The head of a standing robot figure is joined to its torso by a visible neck that doesn't turn. Heights are from the torso's top face.

- Torso: flat top, 152 mm wide and 90 mm deep, with a 44 mm hole in the middle and four M4 threads at (±21, ±21) mm.
- Head: flat underside at 13 mm, about 84 mm across, also with a 44 mm hole. Its floor is 5 mm thick, and the four screws are put in from inside the head.
- Both neighbours must be centred on each other.
- Leads for two cameras and a speaker pass through, some with plugs.
- Someone may shove the top of the head, 214 mm up, with 60 N from any side.
- It should look like a neck and have no sharp edge.

A single neck is needed.

The neck is a spacer ring that people see. For one piece I print it in PA12, then fill and paint it.

The body is 82 mm across, which leaves 4 mm of torso in front and behind. Its lower edge is rounded by 4 mm, and its upper edge flares to 84 mm to run into the chin.

A 4 mm spigot on each side, 43.4 mm across, fits the 44 mm holes and centres head and torso. The 36 mm bore leaves 3.7 mm of wall in the spigots and lets the plugs through.

Four plain 4.5 mm holes let the screws clamp head, neck and torso in one go. A shove of 60 N at 214 mm makes 12.8 N m. The neck tips about the edge of its flat underside, 58 mm from the far pair of screws, so each of those pulls about 110 N. The wide ring, not the screws' own spacing, keeps that low.

CAD program (FreeCAD, mm):

```python
"""Neck."""

import math

import FreeCAD as App
import Part
from FreeCAD import Vector

LEFT, RIGHT = 1, -1  # the robot's own sides, as the sign of x; it faces -y
FRONT, REAR = -1, 1
CLEAR = {2.2: 2.4, 3: 3.4, 4: 4.5, 5: 5.5, 6: 6.6, 8: 9}  # ISO 273 medium clearance holes
PLAY = 0.3  # between printed pieces, a side
LEAD = 0.5  # lead-in chamfer
NECK_Z = 1086
HEAD_Z = 1099
HEAD = [(HEAD_Z, 42, -42, 42), (1108, 57, -54, 56), (1128, 79, -69, 76), (1153, 94, -81, 90), (1182, 99, -88, 96), (1212, 96, -87, 93), (1234, 85, -81, 83), (1252, 70, -71, 69)]
NECK_D, NECK_ROUND, NECK_SPIGOT_D, NECK_SPIGOT_HIGH, NECK_BORE, NECK_SCREW_AT = 82, 4, 44, 4, 36, 21


def corners(x, y):
    return [(i * x, j * y) for j in (FRONT, REAR) for i in (LEFT, RIGHT)]


def turned(*edges):
    """A piece revolved about z from a profile in the xz plane."""
    return Part.Face(Part.Wire(edges)).revolve(Vector(0, 0, 0), Vector(0, 0, 1), 360)


high, r, tip = HEAD_Z - NECK_Z, NECK_SPIGOT_D / 2 - PLAY, NECK_SPIGOT_HIGH

# the blend leaves the side upright and flares into the chin
side, chin = NECK_D / 2, HEAD[0][1]
blend_r = ((chin - side) ** 2 + NECK_ROUND ** 2) / (2 * (chin - side))
half = math.asin(NECK_ROUND / blend_r) / 2
blend = Part.Arc(
    Vector(side, 0, high - NECK_ROUND),
    Vector(side + blend_r * (1 - math.cos(half)), 0, high - NECK_ROUND + blend_r * math.sin(half)),
    Vector(chin, 0, high),
).toShape()

# rounded bottom edge
low = NECK_ROUND * math.sqrt(0.5)
bottom_round = Part.Arc(
    Vector(side - NECK_ROUND, 0, 0),
    Vector(side - NECK_ROUND + low, 0, NECK_ROUND - low),
    Vector(side, 0, NECK_ROUND),
).toShape()

top = Part.makePolygon([Vector(chin, 0, high), Vector(0, 0, high), Vector(0, 0, 0), Vector(side - NECK_ROUND, 0, 0)])
wall = Part.makeLine(Vector(side, 0, NECK_ROUND), Vector(side, 0, high - NECK_ROUND))
neck = turned(blend, *top.Edges, bottom_round, wall)

profile = [(0, -tip), (r - LEAD, -tip), (r, LEAD - tip), (r, high + tip - LEAD), (r - LEAD, high + tip), (0, high + tip), (0, -tip)]
spigot = turned(*Part.makePolygon([Vector(x, 0, z) for x, z in profile]).Edges)
neck = neck.fuse(spigot).removeSplitter()

through = high + 2 * tip + 2
holes = [Part.makeCylinder(NECK_BORE / 2, through, Vector(0, 0, -tip - 1))]
for x, y in corners(NECK_SCREW_AT, NECK_SCREW_AT):
    holes.append(Part.makeCylinder(CLEAR[4] / 2, through, Vector(x, y, -tip - 1)))

result = neck.cut(holes)
Part.show(result)
```
